- Outer cover of a pool cleaner's body, in full sun and chlorinated water. It must flood and drain quickly.
- Datum: u runs up the suction pipe, w square to it, x across. The pipe's axis is at x = 0, w = 30.
- It meets the lower shell at w = 63.5, on an outline with a nose 84 wide at u = 12 and two wings with 24 mm tip radii about (±101, 220). The lower shell begins at u = 52; below that the nose stands over a lug of the inner body, 62 wide, whose spine, 9 wide, rises to w = 72 at u = 24.
- Screws of 3.5 × 25: from above into bosses that end at w = 76, at (±24, 19) and (±82, 230.5). From below, they emerge at w = 76 at (±50, 104) and (±45, 217).
- At u = 228 it closes over a socket 59.6 across.
- Inside lies a float, 56 wide, u = 42 to 208, top at w = 112; below u = 79 the top slopes down at 26°, to w = 94 at u = 42. It lifts with 1.4 N and must stay down, without being squeezed.
- A hand puts 100 N on a wing tip, toward the lower shell, whose stiff trough ends at x = ±39.
- One per cleaner, 30,000 a year.

Sun decides the material, ASA; an injection moulding gives the whole cover in one piece with 2.5 walls.

The wings are hollow and 31.5 high above the seam, so with the lower shell they form a box. At a tip's outer edge, 100 N over a lever of 86 becomes roughly 270 N in each plate. A screw tower stands beside each tip to pass the load down.

A hood with a face rising at 26° clears the float. Four ribs inside it lap over the float at 0.8 distance: they hold it down but never press on it.

Six slots in the wings and eight windows in the hood let water in and out. The side and end windows need three slides; the rest open with the mould.

Upper screw heads sit 4 deep in wells. A tongue at the end wall closes over the socket.

The model, in build123d:

```python
"""Upper shell."""

from functools import cache
from math import cos, radians, sin, tan
from build123d import *

AXIS_W = 30  # w of the pipe's axis
WALL, RIB_T = 2.5, 1.5
DRAFT, RIB_DRAFT = 1, 0.7
FIT = 0.1
LEAD = 0.5
SOCKET_D = 59.6
CORE_DRAFT = 0.55
WING_W, SEAM_W, SKIRT_DRAFT, WING_ROUND, WING_BLEND = 95, 63.5, 1.5, 3, 8
NOSE_U, NOSE_X, NOSE_ROUND, KINK_U = 12, 42, 14, 64
TIP_X, TIP_U, TIP_R, WING_SWEEP, TIP_WRAP = 101, 220, 24, 30, 126
SHOULDER_X, SHOULDER_U = 34, 228
SLOT_W, SLOT_ANGLE = 9, 28
SLOTS = [(67, 141.5, 89), (46, 141.5, 93), (46, 181.5, 40)]  # lower centre, and length between centres
HOOD_X, HOOD_DRAFT, HOOD_ROUND, HOOD_SUNK, HOOD_BLEND = 36, 3, 6, 20, 3
HOOD_FROM, HOOD_RISE, CREASE_U, CROWN_RISE, HOOD_END = 25, 26, 167, 3, 214
WINDOW_X, WINDOW_W, WINDOWS = 16.5, 14, ((31, 67), (72, 119))
SIDE_WINDOW = (140, 151, 98, 134)  # from u to u, and from w to w
END_WINDOW = (108, 152)
LABEL_X, LABEL_U0, LABEL_U1, LABEL_DEPTH = 22, 123, 202, 0.3
CHIN_U, CHIN_W = 28, 73  # the skirt is cut back over the inner body's lug
CHANNEL_U0 = 52
TONGUE_W = 44
NOSE_SCREW, WING_SCREW = (24, 19), (82, 230.5)
BACK_SCREW, SHOULDER_SCREW = (50, 104), (45, 217)  # the upper one ties the wing's root
HEAD_ROOM_D, HEAD_DEPTH = 8.5, 4
BOSS_D, BOSS_W, PILOT_D, CLEAR_D = 7, 76, 2.8, 3.9  # the shells' towers meet at BOSS_W
FLOAT_X = 28
FLOAT_W = 64
FLOAT_TOP = 112
FLOAT_PLAY, KEEPERS, KEEPER_LAP, KEEPER_TIP = 0.8, (130, 190), 7, 98  # ribs of the hood keep it down, and never press on it
LEG_LEAD = 3
HEAD_W = WING_W - HEAD_DEPTH
NOTCH_HALF = SOCKET_D / 2 + FIT  # the shells' end wall closes on the inner body's socket


def lean(depth, angle=DRAFT):
    return depth * tan(radians(angle))


def polar(r, angle):
    return r * cos(radians(angle)), r * sin(radians(angle))


def pair(x, y):
    return [(x, y), (-x, y)]


def both_sides(half):
    return [*half, *((-x, y) for x, y in reversed(half))]


def across(u):
    """A plane square to the pipe: x across, y along w, its normal down the pipe."""
    return Plane(origin=(0, u, 0), x_dir=(1, 0, 0), z_dir=(0, -1, 0))


def outline(points, plane=Plane.XY):
    """A polygon that faces along the plane's normal."""
    twice_area = sum(x0 * y1 - x1 * y0 for (x0, y0), (x1, y1) in zip(points, [*points[1:], points[0]]))
    with BuildSketch(plane) as sketch:
        with BuildLine():
            Polyline(*(points if twice_area > 0 else points[::-1]), close=True)
        make_face()
    return sketch.sketch


def half_section(points, start=0):
    """The section of a round piece, from radii and heights; start is the height of its own origin."""
    return outline([(r, z - start) for r, z in points], Plane.XZ)


def corners_near(sketch, points):
    return [sketch.vertices().sort_by_distance((*point, 0))[0] for point in points]


def post(d, root, tip, draft=RIB_DRAFT):
    """A drafted boss or core pin along Z, d across at its tip."""
    with BuildPart() as pin:
        revolve(half_section([(0, root), (d / 2 + lean(abs(tip - root), draft), root), (d / 2, tip), (0, tip)]), Axis.Z)
    return pin.part


def pilot(mouth, end):
    """The cored hole for a tapping screw, with its lead-in."""
    r, inward = PILOT_D / 2, 1 if end > mouth else -1
    with BuildPart() as pin:
        wall = [(r + LEAD, mouth), (r, mouth + inward * LEAD), (r - lean(abs(end - mouth), CORE_DRAFT), end)]
        revolve(half_section([(0, mouth), *wall, (0, end)]), Axis.Z)
    return pin.part


def rib(section, u, root, tip, t=RIB_T):
    """A cross rib at u, from a section drawn in x and w. It thins from w = root to t at w = tip."""
    half = t / 2 + lean(abs(tip - root), RIB_DRAFT)
    with BuildPart() as blade:
        extrude(across(u) * section, amount=half + 1, both=True)
        wedge = outline([(u - half, root), (u + half, root), (u + t / 2, tip), (u - t / 2, tip)], Plane.YZ)
        extrude(wedge, amount=TIP_X, both=True, mode=Mode.INTERSECT)
    return blade.part


def saddle(half, root, tip, r):
    """A plate with a seat of radius r about the pipe's axis."""
    with BuildSketch() as plate:
        add(outline(both_sides([(half, root), (half - lean(abs(tip - root)), tip)])))
        with Locations((0, AXIS_W)):
            Circle(r, mode=Mode.SUBTRACT)
    return plate.sketch


def face_w(u):
    """Height of the hood's windowed face."""
    return WING_W + lean(u - HOOD_FROM, HOOD_RISE)


CREASE_W = face_w(CREASE_U)
SCREWS_FROM_FRONT = [*pair(*NOSE_SCREW), *pair(*WING_SCREW)]
SCREWS_FROM_BACK = [*pair(*BACK_SCREW), *pair(*SHOULDER_SCREW)]


def wing_outline(inset=0):
    """Both wings and the nose, at the seam."""
    start, crest, end = (Vector(TIP_X, TIP_U) + Vector(*polar(TIP_R, angle)) for angle in (-WING_SWEEP, 90, TIP_WRAP))
    with BuildSketch() as wings:
        with BuildLine():
            Polyline((0, NOSE_U), (NOSE_X, NOSE_U), (NOSE_X, KINK_U), start)
            ThreePointArc(start, crest, end)
            Polyline(end, (SHOULDER_X, SHOULDER_U), (0, SHOULDER_U))
            mirror(about=Plane.YZ)
        make_face()
        fillet(corners_near(wings, pair(NOSE_X, NOSE_U)), NOSE_ROUND)
        fillet(corners_near(wings, [*pair(NOSE_X, KINK_U), *pair(end.X, end.Y), *pair(SHOULDER_X, SHOULDER_U)]), WING_BLEND)
        if inset:
            offset(amount=-inset)
    return wings.sketch


@cache
def wing_body(inset=0):
    with BuildPart() as wings:
        extrude(Plane.XY.offset(SEAM_W) * wing_outline(inset), amount=WING_W - inset - SEAM_W, dir=(0, 0, 1), taper=SKIRT_DRAFT)
        fillet(wings.edges().group_by(Axis.Z)[-1], max(WING_ROUND - inset, 1))
    return wings.part


@cache
def hood_body(inset=0):
    low, high = WING_W - HOOD_SUNK, CREASE_W + HOOD_SUNK
    crown_u = HOOD_END - lean(CREASE_W - WING_W, HOOD_DRAFT)
    face = [(HOOD_FROM - lean(HOOD_SUNK, 90 - HOOD_RISE), low), (CREASE_U, CREASE_W)]
    end = [(crown_u, CREASE_W + lean(crown_u - CREASE_U, CROWN_RISE)), (HOOD_END + lean(HOOD_SUNK, HOOD_DRAFT), low)]
    flank = [(HOOD_X - inset - lean(w - WING_W, HOOD_DRAFT), w) for w in (low, high)]
    with BuildPart() as hood:
        with BuildSketch(Plane.YZ):
            add(outline([*face, *end]))
            if inset:
                offset(amount=-inset, kind=Kind.INTERSECTION)
        extrude(amount=NOSE_X, both=True)
        extrude(outline(both_sides(flank), across(SHOULDER_U)), amount=2 * SHOULDER_U, mode=Mode.INTERSECT)
        fillet([edge for edge in hood.edges() if edge.bounding_box().max.Z > WING_W], HOOD_ROUND - inset)
        split(bisect_by=Plane.XY.offset(WING_W - 2 * WALL), keep=Keep.TOP)
    return hood.part


def wing_slots():
    with BuildSketch() as slots:
        for x, u, length in SLOTS:
            with Locations(Vector(x, u) + Vector(*polar(length / 2, 90 - SLOT_ANGLE))):
                SlotCenterToCenter(length, SLOT_W, rotation=90 - SLOT_ANGLE)
        mirror(about=Plane.YZ)
    return slots.sketch


def side_windows(reach=NOSE_X):
    u0, u1, w0, w1 = SIDE_WINDOW
    with BuildPart() as windows:
        with BuildSketch(Plane.YZ):
            with Locations(((u0 + u1) / 2, (w0 + w1) / 2)):
                RectangleRounded(u1 - u0, w1 - w0, 1)
        extrude(amount=reach, both=True)
    return windows.part


def end_windows(reach=4 * WALL):
    w0, w1 = END_WINDOW
    with BuildPart() as windows:
        with BuildSketch(across(HOOD_END - 3 * WALL)):
            with Locations(*pair(WINDOW_X, (w0 + w1) / 2)):
                SlotOverall(w1 - w0, WINDOW_W, rotation=90)
        extrude(amount=-reach)
    return windows.part


def chin_relief():
    with BuildPart() as relief:
        chin = [(0, SEAM_W - 1), (CHANNEL_U0, SEAM_W - 1), (CHANNEL_U0, SEAM_W), (CHIN_U, CHIN_W), (0, CHIN_W)]
        extrude(outline(chin, Plane.YZ), amount=2 * NOSE_X, both=True)
    return relief.part


def screw_towers():
    """The upper shell's towers; those at its edge are joined to the skirt."""
    (nose_x, nose_u), (wing_x, wing_u) = NOSE_SCREW, WING_SCREW
    with BuildPart() as towers:
        with Locations(*SCREWS_FROM_FRONT):
            add([post(HEAD_ROOM_D + 2 * RIB_T, WING_W - 1, HEAD_W - WALL), post(BOSS_D, HEAD_W - 1, BOSS_W)])
        with Locations(*SCREWS_FROM_BACK):
            add(post(BOSS_D, WING_W - 1, BOSS_W))
        with BuildSketch(Plane.XY.offset(BOSS_W)):
            with Locations(*pair(nose_x, nose_u - BOSS_D / 2), *pair(wing_x, wing_u + BOSS_D / 2)):
                Rectangle(BOSS_D - 1, BOSS_D)
        extrude(amount=HEAD_W - BOSS_W, taper=-RIB_DRAFT)
        add(wing_body(WALL / 2), mode=Mode.INTERSECT)
    return towers.part


def float_keepers():
    """Ribs on the hood's sides, which lap over the float's top."""
    ledge, side = FLOAT_TOP + FLOAT_PLAY, FLOAT_X - lean(KEEPER_TIP - FLOAT_W) + FLOAT_PLAY
    with BuildPart() as keepers:
        for u in KEEPERS:
            top = min(face_w(u), CREASE_W) + 2
            lap = [(side - KEEPER_LAP - lean(top - ledge), top), (side - KEEPER_LAP, ledge), (side - LEAD, ledge), (side, KEEPER_TIP + 2 * LEG_LEAD)]
            jaw = [(side + LEG_LEAD, KEEPER_TIP), (NOSE_X, KEEPER_TIP), (NOSE_X, top), *lap]
            add([rib(outline([(way * x, w) for x, w in jaw]), u, top + 1, KEEPER_TIP - 1, 1) for way in (1, -1)])
        add(hood_body(WALL / 2), mode=Mode.INTERSECT)
    return keepers.part


def label_recess():
    with BuildPart() as recess:
        with BuildSketch(Plane.XY.offset(face_w(LABEL_U0) - WALL)):
            with Locations((0, (LABEL_U0 + LABEL_U1) / 2)):
                RectangleRounded(2 * LABEL_X, LABEL_U1 - LABEL_U0, 1.5)
        extrude(amount=CREASE_W - WING_W)
        add(hood_body(LABEL_DEPTH), mode=Mode.SUBTRACT)
    return recess.part


under = Plane.XY.offset(WING_W - WALL - HEAD_DEPTH)
with BuildPart() as shell:
    add([wing_body(), hood_body()])
    deck = shell.faces().filter_by(Plane.XY).sort_by(Axis.Z)[-1]
    fillet(deck.inner_wires()[0].edges(), HOOD_BLEND)
    add([wing_body(WALL), hood_body(WALL), chin_relief()], mode=Mode.SUBTRACT)
    add([screw_towers(), float_keepers()])
    with Locations(*SCREWS_FROM_FRONT):
        add([post(HEAD_ROOM_D, WING_W + WALL, HEAD_W, DRAFT), post(CLEAR_D, BOSS_W, HEAD_W)], mode=Mode.SUBTRACT)
    with Locations(*SCREWS_FROM_BACK):
        add(pilot(BOSS_W, WING_W - WALL), mode=Mode.SUBTRACT)
    # a tongue closes the end wall over the socket
    add(rib(saddle(NOTCH_HALF - FIT, SEAM_W + 1, TONGUE_W, NOTCH_HALF), SHOULDER_U - WALL / 2, SEAM_W + 1, TONGUE_W - 1, WALL - 0.7))
    # slots and windows let the shell flood and drain
    extrude(under * wing_slots(), amount=WALL + HEAD_DEPTH, dir=(0, 0, 1), mode=Mode.SUBTRACT)
    with BuildSketch(under):
        for u0, u1 in WINDOWS:
            with Locations(*pair(WINDOW_X, (u0 + u1) / 2)):
                SlotOverall(u1 - u0, WINDOW_W, rotation=90)
    extrude(amount=CREASE_W - WING_W, mode=Mode.SUBTRACT)
    add([side_windows(), end_windows(), label_recess()], mode=Mode.SUBTRACT)

result = shell.part
```
